Cargo on a small vehicle's deck is lashed to low tube rails. This part holds one end of a rail above the deck.

Datum: the fixing bolt's axis, at the deck's surface.
- The deck is 18 mm plywood. One M8 bolt passes through it, with a 24 mm washer under its head.
- The tube is 28 mm in diameter, with its axis level, 60 mm above the deck and in line with the bolt. It is bonded in.
- A cord tied close by can pull 500 N, up and leaning 24° to the side.
- Cords and crates rub against it, so no sharp edges and no proud bolt head.
- Sun, rain, mud.
- 2,400 a year, the same part at every rail end.

With 2,400 a year of one shape, a mould makes sense, and glass-filled nylon gives the stiffness. The mould parts on the foot's middle plane with 1.5° of draft. Slides form the bolt's pocket, the tube's socket and the hollows beneath, which keep most walls between 2.5 and 4 mm. Beside the pocket they are 5.5 mm, so the first mouldings must be checked there for sink marks and voids.

The socket is 20 mm deep and 28.2 mm wide at its bottom, which leaves a thin film for glue. The bolt seats 15 mm up in a 26 x 25 mm pocket, so its washer fits and its head is out of the way.

The upward 457 N acts about 49 mm ahead of the bolt, and the heel is 17 mm behind it. If the tube gave no help, the bolt would see 457 x 66 / 17 = 1.8 kN from that and 203 x 60 / 18 = 0.7 kN from the sideways part, easy for an M8. The plastic itself has to be tested.

Left sharp, the pocket's rim would be an edge of about 42° at the heel and chafe a cord. So the rims of the pocket and of the hollow under the arm, and the outer edge of the socket's mouth, are rounded by 1 mm, each in three flats. The slides of pocket and hollow widen at their rims to form the rounds, and still draw freely.

Without a drain, the pocket would hold rain and mud about 12 mm deep, which covers the bolt's head. A 5 mm hole lets them out through the heel, 0.5 mm above the pocket's floor. No slide reaches it, so it is drilled after moulding, and countersunk by 1 mm to spare the cords. The feet that are tested must be drilled too.

The part in CadQuery (millimetres):

```python
"""Rail foot."""

import math
import cadquery as cq

RAIL_D, RAIL_H = 28, 60
FOOT_SOCKET = 20
FOOT_W, FOOT_BASE, FOOT_L = 36, 40, 76
FOOT_SEAT = 15
FOOT_HEEL, FOOT_KNEE, FOOT_DRAFT, FOOT_WALL = 17, 24, 1.5, 3  # the heel lies FOOT_HEEL behind the bolt
FOOT_POCKET = (26, 25, 11)
FOOT_DRAIN, FOOT_ROUND = 5, 1  # the pocket's drain hole; how far its edge, the mouth's and the rims are eased


def turned(plane, *outline):
    """A round body from its half section, as (radius, z)."""
    return cq.Workplane(plane).polyline(outline).close().revolve(360, (0, 0, 0), (0, 1, 0))


def rounded(length, width, radius):
    return cq.Sketch().rect(length, width).vertices().fillet(radius)


FOOT_MOUTH, FOOT_TOE, FOOT_TOP = FOOT_L - FOOT_HEEL, FOOT_BASE - FOOT_HEEL, RAIL_H + FOOT_W / 2
FOOT_STOP = FOOT_MOUTH - FOOT_SOCKET
FOOT_BROW = FOOT_STOP - 8  # where the slope meets the top
FOOT_HOLLOW = (FOOT_TOE + 0.2, FOOT_STOP - 2, FOOT_W - 2 * FOOT_WALL - 1, 2)  # under the arm: back, front, width and corner radius


def foot_section(a, b, width, radii):
    """A section of the foot from a to b, both (x, z), drafted from the parting y = 0; radii: at a and at b."""
    length, lean = math.dist(a, b), width / 2 * math.tan(math.radians(FOOT_DRAFT))
    way = cq.Vector(b[0] - a[0], 0, b[1] - a[1])
    plane = cq.Plane(origin=(a[0], 0, a[1]), xDir=way, normal=way.cross(cq.Vector(0, 1, 0)))
    points = [(0, 0), (lean, -width / 2), (length - lean, -width / 2), (length, 0), (length - lean, width / 2), (lean, width / 2)]
    section = cq.Face.makeFromWires(cq.Wire.makePolygon([cq.Vector(x, y, 0) for x, y in points], close=True))
    for x, radius in zip((lean, length - lean), radii):
        section = section.fillet2D(radius, [v for v in section.Vertices() if abs(v.X - x) < 1e-6])
    return section.outerWire().moved(cq.Location(plane))


def foot_body():
    """The outside of a rail foot: its bolt on z, its socket toward +x."""
    under = RAIL_H - FOOT_W / 2
    mouth = [(FOOT_MOUTH - FOOT_ROUND * (1 - math.sin(a)), FOOT_ROUND * (1 - math.cos(a))) for a in map(math.radians, (0, 30, 60, 90))]  # its rounded edge, in three flats: x, and how far in
    sections = [
        foot_section((-FOOT_HEEL, 0), (FOOT_TOE, 0), FOOT_W, (14, 7)),
        foot_section((-FOOT_HEEL, FOOT_KNEE), (FOOT_TOE, FOOT_KNEE + 2), FOOT_W, (14, 7)),
        foot_section((FOOT_BROW, FOOT_TOP), (FOOT_STOP, under), FOOT_W, (12, 12)),
        *[foot_section((x, FOOT_TOP - cut), (x, under + cut), FOOT_W - 2 * cut, (16.5 - cut, 16.5 - cut)) for x, cut in ((FOOT_STOP + 4, 0), *mouth)],
    ]
    return cq.Solid.makeLoft(sections, True).clean()


def foot_cores():
    """What the three slides form: the bolt's pocket from above, the tube's socket, and the hollows from below."""
    draft, r, wide, floor = math.tan(math.radians(0.7)), RAIL_D / 2 + 0.1, FOOT_W - 2 * FOOT_WALL, FOOT_SEAT - FOOT_WALL - 0.5
    pocket = (
        cq.Workplane("XY", origin=(0, 0, FOOT_SEAT))
        .placeSketch(rounded(*FOOT_POCKET))
        .extrude(FOOT_TOP, taper=-0.7)
    )
    socket = turned(
        cq.Plane(origin=(FOOT_STOP, 0, RAIL_H), xDir=(0, 0, 1), normal=(0, 1, 0)),
        (0, 0), (r, 0), (r + 0.2, FOOT_SOCKET - 0.8), (r + 1, FOOT_SOCKET), (r + 1.5, FOOT_SOCKET + 1), (0, FOOT_SOCKET + 1),
    )

    # the room under the upper skin
    roof = (
        cq.Workplane("YZ", origin=(FOOT_BROW, 0, FOOT_TOP - 5 - 3 * FOOT_TOP / 2))
        .placeSketch(rounded(wide + 1, 3 * FOOT_TOP, 12))
        .extrude(FOOT_SOCKET)
    )
    arch = roof.faces("<X").val()
    roof = roof.union(cq.Workplane(obj=cq.Solid.extrudeLinear(arch, cq.Vector(-FOOT_HEEL - FOOT_BROW, 0, FOOT_KNEE - FOOT_TOP))))

    # in the base, and in the arm
    back, front = -FOOT_HEEL + FOOT_WALL, FOOT_TOE - FOOT_WALL + 0.5
    base = (
        cq.Sketch()
        .rect(front - back, wide)
        .vertices("<X").fillet(11)
        .reset()
        .vertices(">X").fillet(3)
    )
    below = cq.Workplane("XY", origin=((back + front) / 2, 0, 0)).placeSketch(base).extrude(FOOT_TOP, taper=0.7)
    back, front, across, corner_r = FOOT_HOLLOW
    arm = (
        cq.Workplane("XY", origin=((back + front) / 2, 0, 0))
        .placeSketch(rounded(front - back, across, corner_r))
        .extrude(FOOT_TOP, taper=0.7)
    )
    below = below.union(arm).intersect(roof)

    # the pocket's floor and wall
    below = below.cut(
        cq.Workplane("XY", origin=(0, 0, floor))
        .placeSketch(rounded(FOOT_POCKET[0] + 5, FOOT_POCKET[1] + 5, FOOT_POCKET[2] + 2.5))
        .extrude(FOOT_TOP, taper=-0.7)
    ).cut(
        cq.Workplane("XY", origin=(9 - FOOT_BASE / 2, 0, floor))
        .rect(FOOT_BASE, FOOT_BASE)
        .extrude(FOOT_TOP, taper=-0.7)
    )

    # the bolt's sleeve
    below = below.cut(cq.Workplane(obj=cq.Solid.makeCone(8, 8 + floor * draft, floor)))
    below = below.union(cq.Workplane(obj=cq.Solid.makeCone(4.5 + FOOT_SEAT * draft, 4.5, FOOT_SEAT)))
    return pocket, socket, below


def rim_round(body, core, level, way):
    """What a slide's core takes off its rim to round it, in three flats: a ring along the edge where the core leaves the body's skin.
    core: back, front, width and corner radius at the level where its draft starts; way: 1 if it leaves upward, -1 if downward."""
    back, front, across, corner_r = core
    r, over, draft = FOOT_ROUND, 0.1, math.tan(math.radians(0.7))
    middle, x, y = (back + front) / 2, (front - back) / 2 - corner_r, across / 2 - corner_r
    corners = [cq.Vector(middle + x, y, 0), cq.Vector(middle - x, y, 0), cq.Vector(middle - x, -y, 0), cq.Vector(middle + x, -y, 0)]
    spots = []  # round each corner and along the straight that follows: a centre, and the angle outward
    for k, (a, b) in enumerate(zip(corners, corners[1:] + corners[:1])):
        steps = 2 * int((b - a).Length / 4) + 1  # odd, so that none lies on the parting
        spots += [(a, 90 * k + 6 * n) for n in range(15)] + [(a + (b - a) * (n / steps), 90 * k + 90) for n in range(steps)]
    ring = []
    for centre, angle in spots:
        out = cq.Vector(math.cos(math.radians(angle)), math.sin(math.radians(angle)), 0)
        # a line up the drafted wall, from below the foot to above it
        low, high = [centre + out * (corner_r + way * draft * (z - level)) + cq.Vector(0, 0, z) for z in (-1, FOOT_TOP + 1)]
        inside = cq.Edge.makeLine(low, high).intersect(body)
        rim = max((v.Center() for v in inside.Vertices()), key=lambda hit: way * hit.z)
        start, end = (high, low) if way > 0 else (low, high)
        skin = body.facesIntersectedByLine(start, end - start)[0].normalAt(rim).normalized()
        skin = skin * math.copysign(1, way * skin.z)  # the skin's normal, outward
        ball = rim + out * r - cq.Vector(0, 0, r * (1 + skin.dot(out)) / skin.z)  # touches wall and skin from within
        turn = math.acos(-skin.dot(out))
        ways = [(skin * math.sin(turn * n / 3) - out * math.sin(turn * (1 - n / 3))) * (1 / math.sin(turn)) for n in range(4)]
        ring.append([ball + v * (r + over * (n in (0, 3))) for n, v in enumerate(ways)] + [rim - out * over + cq.Vector(0, 0, 4 * over * way)])
    faces = [
        cq.Face.makeFromWires(cq.Wire.makePolygon(spot, close=True))
        for p, q in zip(ring, ring[1:] + ring[:1])
        for k in range(5)
        for spot in ((p[k - 1], p[k], q[k]), (p[k - 1], q[k], q[k - 1]))
    ]
    return cq.Workplane(obj=cq.Solid.makeSolid(cq.Shell.makeShell(faces)))


body = foot_body()
foot = cq.Workplane(obj=body)
for core in foot_cores():
    foot = foot.cut(core)
foot = foot.cut(rim_round(body, (-FOOT_POCKET[0] / 2, FOOT_POCKET[0] / 2, *FOOT_POCKET[1:]), FOOT_SEAT, 1))
foot = foot.cut(rim_round(body, FOOT_HOLLOW, 0, -1))

# the drain, drilled through the heel and countersunk
heel_wall = FOOT_HEEL - FOOT_POCKET[0] / 2
drain = turned(
    cq.Plane(origin=(-FOOT_POCKET[0] / 2, 0, FOOT_SEAT + FOOT_DRAIN / 2 + 0.5), xDir=(0, 1, 0), normal=(0, 0, 1)),
    (0, -1), (FOOT_DRAIN / 2, -1), (FOOT_DRAIN / 2, heel_wall - FOOT_ROUND), (FOOT_DRAIN / 2 + 2 * FOOT_ROUND, heel_wall + FOOT_ROUND), (0, heel_wall + FOOT_ROUND),
)

result = foot.cut(drain)
```
